Five flat antennas and a depth camera look down at the soil from the front of the robot. Design the tray that holds them.

Datum: the face where the tray joins its carrier, which is 152 wide and 60 high; x forward, y to the left from the middle, z up from the underside. M4 threads in the carrier at y = ±56, z = 14 and 48.

Contents, under 0.5 kg in all:
- transmitter at x = 130, 128 long by 66 wide;
- receivers at x = 130, y = ±100, 76 long by 46 wide;
- receivers at x = 30 and 230, y = 0, 46 long by 76 wide;
- camera, 68 × 17, at x = 54, y = −68, looking down through a clear opening.

The antennas are cabled from above, so rain gets in. The tray must rise between guides 320 apart and pass under rails whose underside is at z = 81. Brush will hit it. Two a year.

A metal floor would shield the antennas, and two trays a year don't repay a mould. The tray is printed in PETG, standing on its floor, with 3 mm walls and floor.

The outline follows the contents. It widens from 152 mm at the joint to 292 mm beside the outer receivers, then narrows to 100 mm at x = 266, ahead of the front one. That leaves 14 mm a side between the guides, and the slanted front pushes brush aside. The walls are 60 mm high, like the carrier's face, and pass 21 mm under the rails.

Behind the screws the rear wall thickens to 8 mm. These pads start 44 mm from the middle, which leaves room for the rear receiver between them. The camera looks through a 54 × 12 mm window, smaller than its body, so it rests on the edge. Eight 5 mm holes drain the floor, one near each corner: at x = 14, y = ±68, at x = 90 and 176, y = ±133, and at x = 255, y = ±45. Two holes at x = 215, y = ±75 would drain it only while it is level. With the nose up, the rear wall is 210 mm behind them, so at only 2 degrees 7 mm of water would stand there, about as deep as the camera is high. The front wall is 46 mm ahead of them and the side walls are 66 mm outside them, so at 10 degrees 8 mm would stand at the front with the nose down, and 12 mm at the side on a cross slope. Whichever way the floor tips, its lowest point is a corner, and none lies more than 10 mm downhill of a hole's edge. At 10 degrees that leaves at most 10 × tan 10° = 1.8 mm. The panel that carries the antennas lies on this floor, so its designer is asked for 6 mm holes over all eight.

The part in FreeCAD (millimetres):

```python
"""Nose shell. Here x points backward and y to the right; the joint's face is at x = -84, and the underside at z = 0."""

import FreeCAD as App
import Part
from FreeCAD import Vector

CLEAR = {3: 3.4, 4: 4.5, 5: 5.5, 6: 6.6, 8: 8.5, 16: 17}  # clearance holes by thread
WALL = 3
TRAY_Z0, TRAY_Z1, NECK_X, NECK_Y = 162, 222, -84, 76
NOSE_OUTLINE = [(NECK_X, NECK_Y), (-168, 146), (-266, 146), (-350, 50)]
NECK_SCREWS, NECK_WALL, NECK_PAD_Y = [(s * 56, z) for z in (176, 210) for s in (-1, 1)], 8, 44  # y, z
NOSE_X = -214
DRAINS = [(NOSE_X + x, s * y) for x, y in ((116, 68), (40, 133), (-46, 133), (-125, 45)) for s in (-1, 1)]  # one near each corner, so that the floor drains whichever way it tips
CAMERA_AT, CAMERA = (-138, 68), (68, 17, 7.5)


def mirrored(half):
    return [*half, *((x, -y) for x, y in reversed(half))]


def holes(d, depth, at, axis):
    return [Part.makeCylinder(d / 2, depth, point, axis) for point in at]


def outline(points, inset=0):
    corners = [Vector(x, y, 0) for x, y in points]
    face = Part.Face(Part.makePolygon(corners + corners[:1]))
    return face.makeOffset2D(-inset, join=2) if inset else face


def oblong(length, width, at=(0, 0)):
    x, y = at
    return outline([(x + i * length / 2, y + j * width / 2) for i, j in ((-1, -1), (1, -1), (1, 1), (-1, 1))])


def pad(face, z0, z1, r=0):
    solid = face.translated(Vector(0, 0, z0)).extrude(Vector(0, 0, z1 - z0))
    if r:
        solid = solid.makeFillet(r, [e for e in solid.Edges if e.BoundBox.ZLength > 1])
    return solid


height, (length, width, _) = TRAY_Z1 - TRAY_Z0, CAMERA
shell = pad(outline(mirrored(NOSE_OUTLINE)), 0, height, 4)
shell = shell.makeChamfer(1.5, [e for e in shell.Edges if e.CenterOfMass.z < 0.01])
shell = shell.cut(pad(outline(mirrored(NOSE_OUTLINE), WALL), WALL, height, 2))

# pads under the screws
pads = [
    pad(outline([(NECK_X - 1, s * NECK_PAD_Y), (NECK_X - NECK_WALL, s * NECK_PAD_Y), (NECK_X - NECK_WALL, s * (NECK_Y + 4)), (NECK_X - 1, s * (NECK_Y - 1))]), WALL, height)
    for s in (-1, 1)
]
shell = shell.multiFuse(pads).removeSplitter()

cuts = holes(CLEAR[4], NECK_WALL, [Vector(NECK_X - NECK_WALL, y, z - TRAY_Z0) for y, z in NECK_SCREWS], Vector(1, 0, 0))
cuts.append(pad(oblong(length - 14, width - 5, CAMERA_AT), 0, WALL, 2))
cuts += holes(5, WALL, [Vector(x, y, 0) for x, y in DRAINS], Vector(0, 0, 1))

result = shell.cut(cuts).removeSplitter()
Part.show(result)
```
